- Turns air pressure into torque in a small gripper and passes it to a cam. Positions run from mid-chamber, rearward positive.
- Chamber: 33 mm bore, 15 mm long. Rubber is moulded round the vane and needs 1.3 mm at its tip and ends. A fixed seal rubs on the 14 mm hub.
- Bearings: 8 mm bore at -17 to -12, clamped from the cam end; 5 mm bore at 12.1 to 17.1, free endways.
- O-rings: 10.5 x 1.5 in the housing at -10.4 to -8.4; 8.5 x 1.5, carried by the shaft, in an 11.2 mm bore near 9.7.
- Cam at -22.5 to -19.5: hole 6 x 7 mm. With the vane pointing down, seen from the rear, its 6 mm way lies 60 degrees anticlockwise from horizontal. A spacer sleeve, 8.05 mm bore and 10.5 mm outside, fills -19.5 to -17, from the cam to the front bearing's inner ring.
- 1.0 N m, 0.6 MPa, 120 degrees of swing, 180 cycles a minute.
- 1,000 a year.

Hub, vane and journals are one piece of C45, so no joint has to carry the torque. It is turned, milled down to the blade, ground on journals, seal land and flats, then nickel plated against damp air. The hub is polished where the fixed seal rubs.

The blade is 3 mm thick. Pressure on it is 0.6 x 15 x 9.5 = 86 N, acting 4.75 mm above the hub; over a 12.4 mm long root that is 22 MPa. Fillets of 5.2 mm blend it into the hub.

At the cam end are four flats, 0.025 mm over the hole, which centre and drive the cam. They stop 0.2 mm short of its front face, so an M4 screw in the shaft's end clamps the cam and bearing, not the shaft. Taken as a 6 mm bar with a 4 mm hole, that end sees about 29 MPa in torsion. The front O-ring rides up a 20 degree cone onto its 10.6 mm land.

The part in build123d (millimetres):

```python
"""Vane shaft."""

from math import radians, tan
from build123d import *

JOINT_S = 48
REAR_S = 70
LEAD_IN = 0.3
SEAL_LEAD_ANGLE = 20  # the shaft seals enter over cones of this angle
SEAL_SLOPE = tan(radians(SEAL_LEAD_ANGLE))
DRILL_POINT = 118
TAP_DRILL = {2: 1.6, 3: 2.5, 4: 3.3, 5: 4.2}
SWING = 120
SPIGOT_L = 1.5
CHAMBER_D, CHAMBER_L = 33, 15
CHAMBER_END_S = JOINT_S - SPIGOT_L  # the chamber's rear end: the housing's rear half reaches SPIGOT_L into the bore
CHAMBER_S = CHAMBER_END_S - CHAMBER_L / 2
HUB_D = 14
BLADE_T = 3
BLADE_ROOT_R = 5.2
SEAL_SEAT = 1.3
HUB_L, BLADE_R = CHAMBER_L - 2 * SEAL_SEAT, CHAMBER_D / 2 - SEAL_SEAT
STEP_D, END_GAP = 12, 0.3
GLAND_W, GLAND_H, GLAND_PLAY = 2, 1.3, 0.1  # both shaft seals
LAND_D = 10.6
LAND_LEAD_L = 1.1
REAR_GROOVE_D = 8.6
REAR_LEAD_L = 1.2
REAR_COLLAR_L = 1
REAR_GLAND_D = REAR_GROOVE_D + 2 * GLAND_H
FRONT_BEARING, REAR_BEARING = (8, 16, 5, 10.6), (5, 11, 5, 6.9)  # 688 and 685: bore, outside, width, inner ring
JOURNAL_OVER = 0.005
REAR_SHOULDER_D = 6.6
REAR_SHOULDER_L = 0.4
FRONT_BEARING_S = 22
FRONT_BACKUP_S = FRONT_BEARING_S + FRONT_BEARING[2]
REAR_GROOVE_S = CHAMBER_END_S + REAR_LEAD_L
REAR_BEARING_S = REAR_GROOVE_S + GLAND_W + REAR_COLLAR_L + REAR_SHOULDER_L
CAM_S = 16.5
FLATS = (6, 7)
FLATS_TIGHT = 0.025
FLATS_SHORT, FLATS_L = 0.2, 3.1  # the shaft ends inside the cam and its flats run on behind it, so the bolt clamps cam, spacer and inner ring
FLATS_ANGLE = SWING / 2  # of the 6 mm way, anticlockwise from X seen from the rear
JOINT_TAP = (4, 9, 11)


def half_section(points):
    """The half section of a turned shape, from (radius, z) corners."""
    with BuildSketch(Plane.XZ) as section:
        Polygon(*points, align=None)
    return section.sketch


def drilled_hole(d, depth, pilot_d, pilot_depth, chamfer=LEAD_IN, pointed=True):
    """A tapped or reamed blind hole below z = 0: countersunk mouth, full size to depth, then what the drill leaves."""
    point = pilot_d / 2 / tan(radians(DRILL_POINT / 2)) if pointed else 0
    with BuildPart() as hole:
        revolve(half_section([(0, 0), (d / 2 + chamfer, 0), (d / 2, -chamfer), (d / 2, -depth), (pilot_d / 2, -depth),
                              (pilot_d / 2, -pilot_depth), (0, -pilot_depth - point)]), Axis.Z)
    return hole.part


def tapped(d, depth, drilled, pointed=True):
    return drilled_hole(d, depth, TAP_DRILL[d], drilled, pointed=pointed)


def from_below(points, z=0):
    return [Location((x, y, z), (180, 0, 0)) for x, y in points]


SHAFT_FRONT_Z = CAM_S + FLATS_SHORT - CHAMBER_S
SHAFT_REAR_Z = REAR_BEARING_S + REAR_BEARING[2] - CHAMBER_S
STEP_Z = CHAMBER_L / 2 - END_GAP
REAR_GROOVE_Z = REAR_GROOVE_S - CHAMBER_S


def shaft_front(stock=0):
    """From the cam end to the blade, at finished size; a stock above 0 would be left on the journal and the seal land for grinding."""
    journal, land, shoulder = (FRONT_BEARING[0] + JOURNAL_OVER) / 2 + stock, LAND_D / 2 + stock, FRONT_BACKUP_S - CHAMBER_S
    return [(journal - LEAD_IN - stock, SHAFT_FRONT_Z), (journal, SHAFT_FRONT_Z + LEAD_IN + stock), (journal, shoulder),
            (LAND_D / 2 - LAND_LEAD_L * SEAL_SLOPE, shoulder), (land, shoulder + LAND_LEAD_L + stock / SEAL_SLOPE),
            (land, -STEP_Z), (STEP_D / 2, -STEP_Z), (STEP_D / 2, -HUB_L / 2), (BLADE_R, -HUB_L / 2)]


def shaft_rear(stock=0):
    """From the rear end to the blade, without the groove."""
    journal, collar, shoulder = (REAR_BEARING[0] + JOURNAL_OVER) / 2 + stock, (REAR_GLAND_D - GLAND_PLAY) / 2, REAR_BEARING_S - CHAMBER_S
    collar_end = shoulder - REAR_SHOULDER_L
    return [(journal - LEAD_IN - stock, SHAFT_REAR_Z), (journal, SHAFT_REAR_Z - LEAD_IN - stock), (journal, shoulder), (REAR_SHOULDER_D / 2, shoulder),
            (REAR_SHOULDER_D / 2, collar_end), (collar - LEAD_IN, collar_end), (collar, collar_end - LEAD_IN), (collar, STEP_Z),
            (STEP_D / 2, STEP_Z), (STEP_D / 2, HUB_L / 2), (BLADE_R, HUB_L / 2)]


def blade_outline():
    with BuildSketch() as outline:
        Rectangle(BLADE_T, CHAMBER_D, align=(Align.CENTER, Align.MAX))
        Circle(HUB_D / 2)
        fillet([v for v in outline.vertices() if abs(abs(v.X) - BLADE_T / 2) < 0.01 and v.Y > -HUB_D], BLADE_ROOT_R)
    return outline.sketch


def flats_outline(over=0):
    with BuildSketch() as outline:
        Rectangle(FLATS[0] + over, FLATS[1] + over, rotation=FLATS_ANGLE)
    return outline.sketch


with BuildPart() as shaft:
    revolve(half_section([(0, SHAFT_FRONT_Z), *shaft_front(), *shaft_rear()[::-1], (0, SHAFT_REAR_Z)]), Axis.Z)
    extrude(blade_outline(), REAR_S, both=True, mode=Mode.INTERSECT)
    with BuildSketch(Plane.XY.offset(REAR_GROOVE_Z)):
        Circle(STEP_D / 2)
        Circle(REAR_GROOVE_D / 2, mode=Mode.SUBTRACT)
    extrude(amount=GLAND_W, mode=Mode.SUBTRACT)
    with BuildSketch(Plane.XY.offset(SHAFT_FRONT_Z)):
        Circle(HUB_D / 2)
        add(flats_outline(FLATS_TIGHT), mode=Mode.SUBTRACT)
    extrude(amount=FLATS_L, mode=Mode.SUBTRACT)
    with Locations(*from_below([(0, 0)], SHAFT_FRONT_Z)):
        add(tapped(*JOINT_TAP), mode=Mode.SUBTRACT)

result = shaft.part
```
